A knee exercise machine has a screw-driven carriage running low over its base plate. This part closes one long side of that channel.

Datum: x from the hip end of the channel, y from the screw's centreline, z from the base's top face.

1. Cover the side from before the bed, which starts at x = 12, up to the motor cover's edge at x = 426.5.
2. The base has M3 threads at y = −49, x = 21, 216 and 411. Its edge is at y = −57.5.
3. The carriage's side passes at y = −37.5 up to z = 22.5, and at y = −31 above that.
4. An arm of the carriage passes overhead at z = 47.
5. Two bridge legs, 20 wide, join the outer face at y = −40, centred on x = 18 and 410, from z = 11 upward.
6. It takes knocks from hands but no drive load. Indoor use, wiped clean.
7. Ten a year.

The gap between the carriage's side and the bridge legs is 2.5 mm, so the wall has to be thin sheet. I use 1.2 mm stainless 304, which needs no paint and takes the bridges' tack welds. Its inner face lies at y = −38.8, 1.3 mm clear of the carriage.

It is laser cut and bent twice, into a Z. The foot turns outward to y = −55, where a screwdriver reaches the three screws from above. Their holes are 3.4 mm, for M3. The top edge turns inward as a 7 mm lip. The lip stiffens the free edge over 426 mm and narrows the opening beside the carriage to 2 mm.

The wall is 43 mm high, 4 mm below the passing arm. At 426 mm long it ends 0.5 mm short of the motor cover, so the two sheets never have to match exactly.

The part in build123d (millimetres):

```python
"""Near wall."""

from math import atan2, degrees, radians, tan
from build123d import *

CLEAR = {2: 2.4, 3: 3.4, 4: 4.5, 5: 5.5, 6: 6.6, 8: 8.2}
BASE_T = 20
WALL_L = 426
WALL_Y = 40
WALL_TOP = 63
WALL_T = 1.2
WALL_LIP = 7
FLANGE_Y, FLANGE_SCREW_Y = 55, 49
NEAR_SCREWS = (21, 216, 411)
DOWN = (Align.CENTER, Align.CENTER, Align.MAX)
PX = (1, 0, 0)
NX = (-1, 0, 0)
PY = (0, 1, 0)
PZ = (0, 0, 1)


def facing(point, way):
    """A place on a face that looks along way."""
    return Plane(point, x_dir=PY if way in (PX, NX) else PX, z_dir=way).location


def holes(points, way, d, depth):
    with Locations(*[facing(p, way) for p in points]):
        Cylinder(d / 2, depth, align=DOWN, mode=Mode.SUBTRACT)


def bends(corners, t):
    """The straights and bends of a strip whose middle line has these corners (a, b, inside radius).
    A straight is (start, end); a bend is (centre, start, angle, inside radius), to the left if the angle is positive."""
    points = [Vector(*c[:2]) for c in corners]
    straights, turns, start = [], [], points[0]
    for before, here, after, corner in zip(points, points[1:], points[2:], corners[1:]):
        come, go = (here - before).normalized(), (after - here).normalized()
        angle, radius = degrees(atan2(come.cross(go).Z, come.dot(go))), corner[2] + t / 2
        setback = radius * tan(radians(abs(angle)) / 2)
        entry = here - come * setback
        if turns and (entry - start).length < 1e-6:
            turns[-1] = (*turns[-1][:2], turns[-1][2] + angle, corner[2])
        else:
            straights.append((start, entry))
            turns.append((entry + come.rotate(Axis.Z, 90 if angle > 0 else -90) * radius, entry, angle, corner[2]))
        start = here + go * setback
    return [*straights, (start, points[-1])], turns


def strip(plane, corners, t):
    """The section of a bent strip."""
    straights, turns = bends(corners, t)
    across = [(q - p).normalized().rotate(Axis.Z, 90) * (t / 2) for p, q in straights]
    with BuildSketch(plane) as section:
        with BuildLine():
            for side in (-1, 1):
                for (p, q), n in zip(straights, across):
                    Line(p + n * side, q + n * side)
                for (centre, entry, angle, _), n in zip(turns, across):
                    ThreePointArc(*[centre + (entry + n * side - centre).rotate(Axis.Z, angle * k / 2) for k in range(3)])
            for end, n in ((straights[0][0], across[0]), (straights[-1][1], across[-1])):
                Line(end - n, end + n)
        make_face()
    return section.sketch


def wall_line(side):
    web, foot, top = WALL_Y - WALL_T / 2, WALL_T / 2, WALL_TOP - BASE_T - WALL_T / 2
    return [(side * FLANGE_Y, foot), (side * web, foot, WALL_T), (side * web, top, WALL_T), (side * (WALL_Y - WALL_LIP), top)]


side = -1
screws = NEAR_SCREWS

with BuildPart() as sheet:
    extrude(strip(Plane.YZ, wall_line(side), WALL_T), WALL_L, dir=PX)
    holes([(x, side * FLANGE_SCREW_Y, WALL_T) for x in screws], PZ, CLEAR[3], WALL_T)

result = sheet.part
```
